This is the insulating front body of a locking mains connector. Positions are in mm: x back from the front face, y across, z toward earth, from the centre.

- Enters an inlet taking 28 x 20, 20 deep. Pins 6 x 2 at (±6.5, -4) and (0, 4).
- Houses a contact block, 24.4 x 16.4 at x = 1.5, widening 0.6° per side to x = 25. Below z = -6.5 a recess in its front, 4.8 wide and back to x = 7.5, clears the lock plate's leg and the edge it rocks on.
- Behind it sits a cover, 25.9 x 17.9, x = 25 to 27.5. Its two barbs, 4 wide and 0.4 high, catch at x = 27, mid broad sides.
- A lock plate, its leg 4.4 wide, rocks on an edge at x = 5.7, z = -6.5 and pushes it forward with 100 N.
- A slider stem, x = 23.2 to 26.2, z = 0 to 2.6, loaded from behind, leaves at -y and moves back 2.8. Its button starts at y = -16.6.
- Plastic shot in behind the cover takes the 100 N to the cable.
- A soft grip, 32.5 x 23.5, covers it from x = 20.5.
- 100,000 a year.

The housing carries the lock's pull and must insulate, so it is PA6-GF30 V0, injection moulded along its axis with 0.6° draft. The walls are about 1.5 mm round the contact block. At x = 25 the room steps out to seat the cover, which leaves 1.1 mm.

The plate rocks on a solid ledge, 4.4 mm wide, tied into both front wall and floor. Pin slots of 6.6 x 2.6 mm with 0.3 mm chamfers guide the pins in.

The slider's slot runs out to the rear edge, because the stem has to enter from behind. Two small windows catch the barbs. Four more, 6 x 2.6 mm, let the shot plastic key in: 100 N over 62 mm² is 1.6 MPa. All six lie across the draw, so the mould needs two slides, one on each broad side.

A 2 mm flange at the rear keys the grip. On the slider's side a dovetail boss rises to y = -16.3, just under the button, so that the grip's mould has a hard face to shut on.

The part in CadQuery (millimetres):

```python
"""Nose housing."""

from math import hypot, radians, tan
import cadquery as cq

DRAFT = 0.6
WALL = 1.5
PLAY = 0.2
EDGE_R = 0.8
LEAD_IN = 0.3
SLOPE = tan(radians(DRAFT))
POLE_PITCH, ROW_Z = 13, 4
POLES = [(-POLE_PITCH / 2, -ROW_Z), (POLE_PITCH / 2, -ROW_Z), (0, ROW_Z)]
NOSE_W, NOSE_H, NOSE_R, NOSE_L = 28, 20, 3.5, 20.5
SLOT_W, SLOT_H = 6.6, 2.6
HOUSING_L, FLANGE_L, FLANGE_H = 32.5, 2, 0.7  # the flange keys the housing into the grip
ROOM_W, ROOM_H, ROOM_R = 24.6, 16.6, 2
COVER_X, COVER_BACK, SEAT_W, SEAT_H, SEAT_R = 25, 27.5, 25.9, 17.9, 2.7  # the room widens to a seat for the cover
BARB_X = 27
BARB_L = 1.2
BARB_W = 4
ANCHOR_W, ANCHOR_Y = 6, 6.5  # windows that the plastic shot in behind the cover fills
BOSS_Y, BOSS_W, BOSS_FOOT = -16.3, 9.4, 7.2  # a dovetail let into the grip, on which the grip's mould shuts
LEG_W = 4.4
PIVOT_X = 5.7
PIVOT_Z = -6.5
BUTTON_Y = -16.6
BAR_Y = -12.1
STEM_X = 23.2
STEM_H = 2.6


def drafted(xs, width, height, radius=0, grow=0, at=(0, 0)):
    """A rectangle drawn along x; it grows (1) or shrinks (-1) by the draft on its way."""
    length = xs[1] - xs[0]

    def section(spread):
        sketch = cq.Sketch().rect(width + 2 * spread, height + 2 * spread)
        return sketch.vertices().fillet(radius + spread) if radius else sketch

    end = section(grow * length * SLOPE).moved(cq.Location((0, 0, length)))
    return cq.Workplane("YZ", origin=(xs[0], *at)).placeSketch(section(0), end).loft(ruled=True)


def block(xs, ys, zs, grow=0):
    """The same between pairs of coordinates."""
    return drafted(xs, abs(ys[1] - ys[0]), abs(zs[1] - zs[0]), 0, grow, (sum(ys) / 2, sum(zs) / 2))


def across(width):
    return -width / 2, width / 2


def window(xs, y, width, side):
    """A tapered core along z, out through the upper (1) or lower (-1) wall of the housing."""
    length, height = xs[1] - xs[0], 2 * WALL
    spread = height * SLOPE
    plane = cq.Plane((sum(xs) / 2, y, side * (ROOM_H / 2 - PLAY)), (1, 0, 0), (0, 0, side))
    return (
        cq.Workplane(plane)
        .rect(length, width)
        .workplane(offset=height)
        .rect(length + 2 * spread, width + 2 * spread)
        .loft(ruled=True)
    )


def dovetail(spread):
    """The section of the boss, with every side moved out by the spread."""
    lean = (BOSS_W - BOSS_FOOT) / 2 / (-ROOM_W / 2 - BOSS_Y)
    shift = spread * hypot(1, lean)
    outer_y, outer_z = BOSS_Y - spread, BOSS_W / 2 + lean * spread + shift
    foot_y, foot_z = -ROOM_W / 2 + spread, BOSS_FOOT / 2 - lean * spread + shift
    return cq.Sketch().polygon(
        [(outer_y, -outer_z), (foot_y, -foot_z), (foot_y, foot_z), (outer_y, outer_z), (outer_y, -outer_z)]
    )


def housing_outside():
    taper = 2 * NOSE_L * SLOPE
    outside = drafted((0, HOUSING_L), NOSE_W - taper, NOSE_H - taper, NOSE_R, 1)
    outside = outside.faces("<X").edges().fillet(EDGE_R)
    flange = drafted((HOUSING_L - FLANGE_L, HOUSING_L), NOSE_W + 2 * FLANGE_H, NOSE_H + 2 * FLANGE_H, NOSE_R + FLANGE_H)
    length = HOUSING_L - NOSE_L
    boss = (
        cq.Workplane("YZ", origin=(NOSE_L, 0, 0))
        .placeSketch(dovetail(0), dovetail(length * SLOPE).moved(cq.Location((0, 0, length))))
        .loft(ruled=True)
    )
    return outside.union(flange).union(boss)


def housing_room():
    return drafted((WALL, COVER_X), ROOM_W, ROOM_H, ROOM_R, 1)


def seat_room():
    return drafted((COVER_X, HOUSING_L), SEAT_W, SEAT_H, SEAT_R, 1)


def stem_slot():
    return block((STEM_X - PLAY, HOUSING_L), (BUTTON_Y - 1, BAR_Y), (-PLAY, STEM_H + PLAY), 1)


def barb_windows():
    return [window((BARB_X - BARB_L, BARB_X), 0, BARB_W + PLAY, side) for side in (1, -1)]


def anchor_windows():
    return [window((COVER_BACK + PLAY, HOUSING_L - FLANGE_L - PLAY), y, ANCHOR_W, side) for y in (-ANCHOR_Y, ANCHOR_Y) for side in (1, -1)]


def make_nose_housing():
    nose = housing_outside()
    for core in [housing_room(), seat_room(), stem_slot(), *barb_windows(), *anchor_windows()]:
        nose = nose.cut(core)
    slots = cq.Workplane("YZ").pushPoints(POLES).rect(SLOT_W, SLOT_H).extrude(WALL)
    nose = nose.cut(slots)
    rims = [e for slot in nose.faces("<X").val().innerWires() for e in slot.Edges()]
    nose = nose.newObject(rims).chamfer(LEAD_IN)
    # ledge on whose edge the lock plate rocks
    return nose.union(block((WALL, PIVOT_X), across(LEG_W), (-ROOM_H / 2 - 0.5, PIVOT_Z), -1))


result = make_nose_housing()
```
